- Shell of a robot's shoulder joint, with the next link bolted to its side.
- Datum: the joint's axis z crosses the side port's axis x at zero.
- Motor unit, entering from −z: Ø141.9 flange at z = −44 to −38, and an end face Ø116 at z = 21. That face has six M6 threads on a 52.5 mm radius and two Ø6 dowels on 51.5 mm, 120° apart, standing 6 mm out.
- Rear motor bearing: Ø52 × 7 from z = 21, floating on a spring washer 0.5 mm high.
- Port face at x = 80: spigot Ø108, ten M6 on Ø126, one Ø5 dowel.
- A cover with an O-ring and four M3 screws on Ø131 closes the +z end at z = 92.5; a rubber band sits on a Ø146 nose at the other.
- Leads pass from the port to electronics above z = 50.
- Round the lip, above a slanted edge from z = 21 at the back to 82.5 at the port: a plastic trim band, then the cover.
- On the bulkhead, at z = 29.5: a brake bracket on two Ø4 dowels (52.5 mm radius, 15° to each side of x), held by two of the motor unit's M6 screws; an encoder plate on three M3 spacers and two Ø4 dowels, all on a 54 mm radius. The motor's plug needs a Ø24 hole, 44.5 mm from the axis.
- Torque and bending: 353 N·m. IP54. 2,000 a year.

A barrel, a side port and an inner bulkhead in one piece call for a casting. At 2,000 a year a metal die pays; a sand core forms the inside. A356 fills the walls, 4.5 mm in the barrel and 3.2 mm in the lip under the cover, and the fits are machined.

The torque enters through two dowels. They stand 120° apart, so the lever is the 89.2 mm between them: 353 / 0.0892 = 4.0 kN each. In 6 mm of aluminium that presses with 110 MPa, so the bulkhead is 8.5 mm thick where the motor unit stands. A 5 mm web with fillets ties it to the barrel. The web is left out beyond x = 59, and the leads pass there.

The port's ring is the thickest place, 15 mm deep for the M6 threads. Two risers feed it as it freezes. Outside, the port flows into the barrel without a sharp crotch.

The bearing's bore is 0.02 mm over size so that the bearing can float. The cover's O-ring has a groove 2.65 mm wide near the top.

The part in build123d (millimetres):

```python
"""Large housing."""

import math
from functools import cache
from typing import NamedTuple
from build123d import *

GRIP = 0.01
LEAD = 0.5  # lead-in chamfer
PITCH = {2: 0.4, 2.5: 0.45, 3: 0.5, 4: 0.7, 5: 0.8, 6: 1, 8: 1.25, 10: 1.5}
CLEAR = {2: 2.4, 2.5: 2.9, 3: 3.4, 4: 4.5, 5: 5.5, 6: 6.6, 8: 9, 10: 11}
LIP_WALL = 3.2
LIP_GAP = 0.5
LIP_DROP = 7  # the housing's lip ends so far under the cover's top
COVER_SEAL = (2, 2.65)  # cord, groove
BULKHEAD = 8.5
WEB = 5
BEARING_WIDTH = 7
SPACER = (10, 8)  # under and over the encoder plate
ENCODER_PLATE = 3
TUBE_BEARING = 4  # wide
PLATE_LIP = 0.6  # that bearing stops on it
BEARING_CLAMP = (2, 0.1, 2.5, 2.8)  # on the motor's front bearing: thick, how far the bearing stands proud, its screws from the bore, its rim from the screws
PRELOAD = 0.5  # room for the wave washer behind the floating rear bearing
RATCHET = 2
CLUTCH_SPRING = (3, 1.8)  # free and fitted
RING_HUB = 1.5  # the motor encoder ring, between the spring and the retaining ring
BRAKE_DOWELS = (10, (15, -15))  # long, angles
PLATE_DOWELS = (18, (75, 195))
DOWEL_SEAT = 5  # in the bulkhead
SPACER_ANGLES = (60, 180, 300)
RIM_DOWEL_ANGLES = (0, 120)
LEAD_ANGLE = 240


class Brake(NamedTuple):
    """A pin brake's solenoid."""
    across: float
    pin: float
    ears: float  # their screws from its axis
    ear: tuple  # wide, thick
    screw: float
    watts: float


HEAVY_BRAKE = Brake(across=16, pin=6, ears=11.5, ear=(12, 2.5), screw=3, watts=4)


class Module:
    """The sizes of one joint module, and the levels that follow from them."""

    def __init__(self, name, **sizes):
        self.name = name
        vars(self).update(sizes)
        self.seat = self.out + self.ring + self.hub  # the rigid ring stands here
        self.race = self.seat + self.spline  # the output bearing
        self.hat = self.race + self.roller  # the flexspline's brim
        self.case = self.hat + self.brim  # the motor case
        self.wave = (self.seat + 2, self.seat + 2 + self.generator)
        self.bearing = self.case + 1.5
        self.clamp = self.bearing + BEARING_WIDTH
        self.stator = self.clamp + BEARING_CLAMP[0] + 1
        self.rim = self.stator + self.motor + 1.5  # the motor case meets the bulkhead
        self.wheel = self.rim + BULKHEAD + 0.5
        self.ring_seat = self.wheel + RATCHET + CLUTCH_SPRING[1]  # the motor encoder ring
        self.clip = self.ring_seat + RING_HUB
        self.plate = self.rim + BULKHEAD + SPACER[0]
        self.shoulder = self.plate + PLATE_LIP + TUBE_BEARING + 0.2  # on the cable tube, clear of its bearing
        self.tube_end = self.plate + ENCODER_PLATE + 6
        self.board = self.plate + ENCODER_PLATE + SPACER[1]
        self.lip = self.top - LIP_DROP
        self.groove = self.lip - 3
        self.case_circle = (self.stator_r + self.case_r) / 2
        self.spacer_circle = self.case_r - 4
        self.cover_circle = self.top_r - 6
        self.pin_circle = self.wheel_r - 1.5
        self.clamp_circle = self.bearings[0][1] + BEARING_CLAMP[2]
        self.brim_r = (self.race_r[1], self.gear_r - 1.2)

    def skin(self, z):
        """The barrel's radius."""
        return self.r - (self.r - self.top_r) * max(z - self.taper, 0) / (self.top - self.taper)


LARGE = Module(
    "Large", r=76, top_r=71.5, taper=20, top=99.5, crown=7, front=-80, neck=(73, 3), wall=4.5, cover_wall=2.3, seal_root=68.25,
    port=80, port_r=75, port_depth=15, blend=(8, 40), trim_low=(21, 56.5, 82.5), trim_high=(42.5, 65, 86), cover_angles=(45, 135, 225, 315),
    out=-100, ring=10, ring_r=75, hub=4, pilot=54, spigot=3, seam=(6, 20, 10, 63), seam_start=0, dowel=(5, 12, 18), socket=16, arm_screw=20,
    gear_r=71, spline_r=56, flex_r=41, race_r=(44, 57), spline=14, roller=24, brim=4, generator=12, ratio=121, play=0.05, gear_seals=(54, 59.5),
    ring_screws=(5, 40, 16, 50), case_screws=(5, 20, 12, 66), wave_screws=(4, 20, 4, 25), rim_screws=(6, 20), rim_dowels=(6, 12, 51.5), case_flange=6,
    tube=(13, 15), shaft=(17, 20, 22, 22.5, 25), bearings=(("6809", 29), ("6808", 26), ("6706", 18.5)), seal=(31, 7), clip_r=(19, 21.5),
    stator_r=47, gap_r=29, motor=52, case_r=58, wheel_r=37.5, tooth=(13, 3, 6), brake=HEAVY_BRAKE, brake_screw=30, pins=4, encoder_r=27,
    core=4, motor_lead=2.6, lead_hole=9, plug_hole=(24, 44.5), plug=22, motor_socket=-48, bridge=-35,
    arm_ring=(11, 72.5), arm_gap=13.5, arm_band=(69, 72.3, 70.5), sleeve=(60, 22), pin_angle=270,
    rated=281, peak=353, gear="size 32, high torque, 120:1", winding="94 x 26, 48 V, 3.6 N m at 20 A rms, 2450 rpm", amps=24, clutch=650, tube_seal=4,
    grams=dict(spline=420, flex=260, generator=300, inner=640, outer=900, stator=800, rotor=190))


def broken(points):
    """The corners of an outline. A third number is a chamfer."""
    out = []
    for k, (u, v, *size) in enumerate(points):
        for other in (points[k - 1], points[(k + 1) % len(points)]) if size else ():
            share = size[0] / math.hypot(other[0] - u, other[1] - v)
            out.append((u + (other[0] - u) * share, v + (other[1] - v) * share))
        out += [] if size else [(u, v)]
    return out


def outline(points, plane=Plane.XY):
    corners = broken(points)
    turn = sum(a[0] * b[1] - a[1] * b[0] for a, b in zip(corners, corners[1:] + corners[:1]))
    with BuildSketch(plane) as sketch:
        Polygon(*(corners if turn > 0 else corners[::-1]), align=None)
    return sketch.sketch


def section(points):
    """Half the section of a round piece, as (radius, z)."""
    return outline(points, Plane.XZ)


def band(r0, r1, z0, z1):
    return section([(r0, z0), (r1, z0), (r1, z1), (r0, z1)])


def discs(points, r, plane):
    with BuildSketch(plane) as sketch:
        with Locations(*points):
            Circle(r)
    return sketch.sketch


def polar(r, angle):
    return (r * math.cos(math.radians(angle)), r * math.sin(math.radians(angle)))


def circle_of(count, r, start=0):
    return [polar(r, start + 360 * k / count) for k in range(count)]


def level(z):
    return Plane.XY.offset(z)


def under(z):
    """A face that looks down; its y is turned round."""
    return Plane((0, 0, z), (1, 0, 0), (0, 0, -1))


class Holes(NamedTuple):
    """Like holes in one face. kind: through, blind, flat, sink, tap, tap through, ream, ream flat, ream through."""
    face: Plane
    points: list
    d: float
    depth: float
    kind: str = "through"
    pitch: float = 0

    @property
    def lead(self):
        return self.pitch or PITCH[self.d]

    @property
    def drill(self):
        if "tap" in self.kind:
            return round(self.d - self.lead + 0.001, 2 if self.d <= 3 else 1)
        return round(self.d - 0.2, 1) if "ream" in self.kind else self.d

    @property
    def drilled(self):
        return self.depth + (2 * self.lead if self.kind == "tap" else 0.8 if self.kind == "ream" else 0)


def bores(table):
    """The room that a table of holes takes."""
    rooms = []
    for h in table:
        r, core = h.d / 2, h.drill / 2
        points = [(0, 0), (r, 0)] + ([] if h.kind == "sink" else [(r, -h.depth)])
        if h.kind in ("tap", "ream"):
            points += [(core, -h.depth), (core, -h.drilled)]
        points += [(0, -r if h.kind == "sink" else -h.drilled - (core * math.tan(math.radians(20)) if h.kind in ("tap", "ream", "blind") else 0))]
        with BuildPart() as room:
            revolve(section(points), Axis.Z)
        rooms += [h.face.location * Pos(*p) * room.part for p in h.points]
    return rooms


def lead_in(face, r):
    """The chamfer at the mouth of a bore."""
    with BuildPart() as cone:
        revolve(section([(0, 0), (r + LEAD, 0), (r - LEAD, -2 * LEAD), (0, -2 * LEAD)]), Axis.Z)
    return face.location * cone.part


def seam_points(s):
    return circle_of(s.seam[2], s.seam[3], s.seam_start)


def seam_taps(s, face, through=False):
    """The tapped holes and the dowel hole that take a flange of this size."""
    depth = s.port_depth if through else s.seam[1] - s.ring + 1.5 * PITCH[s.seam[0]] + 0.25
    return [Holes(face, seam_points(s), s.seam[0], depth, "tap through" if through else "tap"),
            Holes(face, [polar(s.seam[3], s.dowel[2])], s.dowel[0], s.dowel[1] / 2 + 1, "ream")]


def port_face(s):
    return Plane((s.port, 0, 0), (0, 1, 0), (1, 0, 0))


def blend(s):
    """The flowing neck from the side port onto the barrel."""
    rings, sink = [], 0.3
    for t in (0, 0.16, 0.32, 0.48, 0.64, 0.8, 0.96):
        points = []
        for y, z in circle_of(32, s.port_r):
            run = z / s.port_r * (s.blend[0] + s.blend[1] * (y / s.port_r) ** 2)
            corner, end = (math.sqrt((s.skin(h) - sink) ** 2 - y * y) for h in (z, z + run))
            points.append(((1 - t) ** 2 * s.port + 2 * t * (1 - t) * corner + t * t * end, y, z + t * t * run))
        rings.append(points)
    rings.append([(0, y, z) for y, z in circle_of(32, s.port_r * 0.6)])
    wires = [Wire([Edge.make_spline(points, periodic=True, parameters=list(range(33)))]) for points in rings]
    faces = [*Shell.make_loft(wires[:-1]).faces(), *Shell.make_loft(wires[-2:], ruled=True).faces(), Face(wires[0]), Face(wires[-1])]
    return Solid(Shell(faces)).fix()


def above(s, edge, lift=0, draft=0):
    """All that lies above one of the trim band's slanted edges."""
    back, side, port = edge
    far, slope, sag = s.r + 25, (port - back) / (2 * s.r), ((back + port) / 2 - side) / s.r ** 2
    ends = [(x, side + lift + slope * x + sag * far ** 2) for x in (-far, far)]
    with BuildPart() as room:
        with BuildSketch(Plane.XZ) as sketch:
            with BuildLine():
                Bezier(ends[0], (0, side + lift - sag * far ** 2), ends[1])
                Polyline(ends[1], (far, s.top + 40), (-far, s.top + 40), ends[0])
            make_face()
        for way in (1, -1):
            extrude(sketch.sketch, far, dir=(0, way, -draft))
    return room.part


def lip_r(s, z):
    return s.skin(z) - s.cover_wall - LIP_GAP


@cache
def housing_outside(s):
    with BuildPart() as body:
        revolve(section([(0, s.front), (s.r, s.front), (s.r, s.taper), (s.top_r, s.top), (0, s.top)]), Axis.Z)
        add(blend(s))
        split(bisect_by=level(s.front), keep=Keep.TOP)
        add(above(s, s.trim_low, draft=0.03), mode=Mode.SUBTRACT)
        revolve(section([(0, s.taper - 4), (lip_r(s, s.taper) + 0.2, s.taper - 4), (lip_r(s, s.taper), s.taper), (lip_r(s, s.lip), s.lip), (0, s.lip)]), Axis.Z)
    return body.part


def ring_r(bore, outside):
    """Where a ball bearing's inner ring ends."""
    return bore + 0.32 * (outside - bore)


def bore_r(s, z):
    """The barrel's inside, from the bulkhead up."""
    return lip_r(s, s.taper) - LIP_WALL - (s.r - s.top_r) * (z - s.taper) / (s.top - s.taper)


def bulkhead_web(s):
    """Ties the bulkhead to the barrel, with fillets; the cables pass it on the port's side."""
    middle, wall = s.rim + BULKHEAD / 2, lambda z: bore_r(s, z) + 0.1
    low, high = middle - WEB / 2, middle + WEB / 2
    with BuildPart() as web:
        with BuildSketch(Plane.XZ) as sketch:
            Polygon((0, low), (wall(low), low), (wall(low - 2.5), low - 2.5), (s.r, low - 2.5), (s.r, high + 2.5), (wall(high + 2.5), high + 2.5), (wall(high), high), (0, high), align=None)
            fillet([v for v in sketch.vertices() if v.X > 1 and abs(v.Y - middle) < WEB / 2 + 1], 2)
        revolve(axis=Axis.Z)
        split(bisect_by=Plane.YZ.offset(s.case_r + 1), keep=Keep.BOTTOM)
    return web.part


@cache
def housing_room(s, stock=0):
    """The inside: gear bore, port, bulkhead with its bearing seat and cable window, and the cover screws' bosses."""
    start, shoulder, seat = s.front - s.neck[1] - 2, s.case + s.case_flange + 1, s.bearings[1][1] + GRIP
    inside, top = s.r - s.wall, s.rim + BULKHEAD
    lip = [(bore_r(s, z), z) for z in (s.taper - 3, s.lip + 2)]
    with BuildPart() as room:
        revolve(section([(0, start), (s.gear_r - stock, start), (s.gear_r - stock, shoulder - 2 * stock), (inside, shoulder + 2 * (inside - s.gear_r)), (inside, s.taper - 12), *lip, (0, s.lip + 2)]), Axis.Z)
        extrude(discs([(0, 0)], max(s.port_r - 6, s.seam[3] + s.seam[0] / 2 + 0.5), Plane.YZ), s.port - s.port_depth)
        extrude(discs([(0, 0)], s.pilot - stock, Plane.YZ), s.port + 2)
        add(bulkhead_web(s), mode=Mode.SUBTRACT)
        revolve(band(0, s.case_r, s.rim - stock, top + stock), Axis.Z, mode=Mode.SUBTRACT)
        clear, floor = ring_r(s.shaft[1], seat) + 1.2, s.rim + BEARING_WIDTH + PRELOAD
        if stock:
            revolve(band(0, clear - stock, s.rim - 2, top + 2), Axis.Z)
        else:
            revolve(section([(0, s.rim), (seat + LEAD, s.rim), (seat, s.rim + LEAD), (seat, floor), (clear, floor), (clear, top), (0, top)]), Axis.Z)
        extrude(discs([polar(s.cover_circle, a) for a in s.cover_angles], 3.2, level(s.lip - 9)), 12, mode=Mode.SUBTRACT)
    return room.part


def rim_dowel_points(s):
    """Two dowels take the joint's torque from the motor case, and let it go in one way only."""
    return [polar(s.rim_dowels[2], a) for a in RIM_DOWEL_ANGLES]


def brake_dowel_points(s):
    return [polar(s.case_circle, a) for a in BRAKE_DOWELS[1]]


def plate_dowel_points(s):
    return [polar(s.spacer_circle, a) for a in PLATE_DOWELS[1]]


def rim_points(s):
    """The first and the last hold the brake's bracket too."""
    return circle_of(6, s.case_circle, 30)


def housing_holes(s):
    top = level(s.rim + BULKHEAD)
    return [Holes(top, rim_points(s), CLEAR[s.rim_screws[0]], BULKHEAD),
            Holes(top, [polar(s.spacer_circle, a) for a in SPACER_ANGLES], 3, BULKHEAD, "tap through"),
            Holes(top, [polar(s.plug_hole[1], LEAD_ANGLE)], s.plug_hole[0], BULKHEAD),
            Holes(top, rim_dowel_points(s), s.rim_dowels[0] + 0.02, BULKHEAD, "ream through"),
            Holes(top, brake_dowel_points(s) + plate_dowel_points(s), s.pins, DOWEL_SEAT, "ream"),
            Holes(level(s.lip), [polar(s.cover_circle, a) for a in s.cover_angles], 3, 6.5, "tap"),
            *seam_taps(s, port_face(s), through=True)]


s = LARGE

end = s.front - s.neck[1]
with BuildPart() as housing:
    add(housing_outside(s))
    revolve(band(0, s.neck[0], end, s.front), Axis.Z)  # the seam band's seat
    add(housing_room(s), mode=Mode.SUBTRACT)
    add(lead_in(under(end), s.gear_r), mode=Mode.SUBTRACT)
    revolve(band(s.seal_root, s.r, s.groove - COVER_SEAL[1] / 2, s.groove + COVER_SEAL[1] / 2), Axis.Z, mode=Mode.SUBTRACT)
    add(lead_in(port_face(s), s.pilot), mode=Mode.SUBTRACT)
    add(bores(housing_holes(s)), mode=Mode.SUBTRACT)

result = housing.part
```
